- Closes a toy quadcopter's camera case from above and keeps the bought camera parts from rattling.
- Datum: craft's centre axis, floor at z = 0, lens toward -y.
- It lies between the tray's rim at z 7.1 and the hub's belly at z 8.2.
- Tray: 25 mm wide, from y -14.8 to 11.6, corners 3.5 mm, walls 1.1 mm. Over the lens its front wall stands 1 mm higher for a width of 5.2 mm.
- Hub: a 1.8 mm centring pin, 1.2 mm long, at (0, 0); 1.4 mm screws pass at (±12.3, 0).
- Video board: top at z 5.0, x ±9.5, y -9 to 7, loose in its well and free to slide rearward.
- Camera head: 5 mm square, tilted 7° down, top at z 7.9, middle of its back at y -11.2; free to move back.
- Drops of 1 m. 100,000 a year.

With 1.1 mm between rim and belly, the lid is a flat plate of just that thickness. Everything that holds the camera hangs from it, so closing the case also fixes the contents without glue or extra screws.

Four 1.4 mm posts end 0.1 mm above the board's corners, and two longer ones stand 0.1 mm behind its rear edge. A wedge 3 mm wide leans with the camera's head and stops 0.05 mm behind it, which keeps the lens at its 7°.

The head's top is at z 7.9, above the lid's underside, so the front edge has a notch 5.4 mm wide. The tray's raised wall fills its front.

Four short ribs place the lid front to back inside the tray. A 2 mm hole takes the hub's pin, and two ears pass the screws. ABS and a simple two-part mould are enough, since every feature points straight down.

CAD program (CadQuery, mm):

```python
"""Camera lid. Closes the tray, centres on its wall and holds the video board and the camera's head in place."""

import cadquery as cq

WALL = 1
PLAY, ROOM = 0.05, 0.1  # a side: where pieces locate, and where they only pass
CLEAR_D = 1.6
HUB_LOW = 8.2
BELLY_PIN_D = 1.8  # it centres the camera
SIDE_POSTS = [(-12.3, 0), (12.3, 0)]
CASE_W = 25
CASE_FRONT = -14.8
CASE_CORNER = 3.5
CASE_REAR, CASE_WALL, EAR_R, LID_PIN_D = 11.6, 1.1, 1.9, 1.4
CASE_SPLIT = HUB_LOW - CASE_WALL
NOSE_Z = 4.95
SUMP_LOW = 3.1
BARREL_L = 3.1
HEAD_W = 5
HEAD_L = 2.1
VIDEO_BOARD, VIDEO_Y, VIDEO_Z = (19, 16, 0.8), -1, SUMP_LOW + CASE_WALL
LENS_TILT = 7  # it looks a little down
LENS_PLACE = cq.Location(cq.Vector(0, -16.4, NOSE_Z - 0.2), cq.Vector(1, 0, 0), LENS_TILT)


def on_head(back, up):
    """The (y, z) of a point of the camera's head, measured from the middle of its barrel's face."""
    return (LENS_PLACE * cq.Location(cq.Vector(0, back, up))).toTuple()[0][1:]


def on_split(y=0):
    return cq.Workplane("XY", origin=(0, y, CASE_SPLIT))


board_top, back = VIDEO_Z + VIDEO_BOARD[2], BARREL_L + HEAD_L + PLAY
(top_y, top_z), (low_y, low_z) = on_head(back, HEAD_W / 2), on_head(back, 0.3)

plate = (
    on_split((CASE_FRONT + CASE_REAR) / 2)
    .rect(CASE_W, CASE_REAR - CASE_FRONT)
    .extrude(CASE_WALL)
    .edges("|Z")
    .fillet(CASE_CORNER)
)
ears = on_split().pushPoints(SIDE_POSTS).circle(EAR_R).extrude(CASE_WALL)
ear_holes = on_split().pushPoints(SIDE_POSTS).circle(CLEAR_D / 2).extrude(CASE_WALL)
belly_hole = on_split().circle(BELLY_PIN_D / 2 + ROOM).extrude(CASE_WALL)

tabs = (
    on_split()
    .pushPoints([(side * 6.5, y) for side in (-1, 1) for y in (CASE_FRONT + CASE_WALL + WALL / 2 + ROOM, CASE_REAR - CASE_WALL - WALL / 2 - 2 * ROOM)])
    .rect(4, WALL)
    .extrude(-0.8)
)
board_pins = (
    on_split(VIDEO_Y)
    .rarray(VIDEO_BOARD[0] - 2, VIDEO_BOARD[1] - 2, 2, 2)
    .circle(LID_PIN_D / 2)
    .extrude(-(CASE_SPLIT - board_top - ROOM))
)
rear_pins = (  # these stand behind the board
    on_split(VIDEO_Y + (VIDEO_BOARD[1] + LID_PIN_D) / 2 + ROOM)
    .rarray(VIDEO_BOARD[0] - 7, 1, 2, 1)
    .circle(LID_PIN_D / 2)
    .extrude(-(CASE_SPLIT - VIDEO_Z - 2 * ROOM))
)

# a notch for the head, and a wedge behind it
notch = (
    on_split(on_head(back, HEAD_W / 2 - 0.7)[0] - HEAD_W / 2)
    .rect(HEAD_W + 4 * ROOM, HEAD_W)
    .extrude(CASE_WALL)
)
wedge = (
    cq.Workplane("YZ")
    .polyline([(top_y, HUB_LOW), (top_y, top_z), (low_y, low_z), (low_y + WALL, low_z), (low_y + WALL, HUB_LOW)])
    .close()
    .extrude(HEAD_W / 2 - WALL, both=True)
)

result = (
    plate.union(ears)
    .cut(ear_holes)
    .cut(belly_hole)
    .union(tabs)
    .union(board_pins)
    .union(rear_pins)
    .cut(notch)
    .union(wedge)
)
```
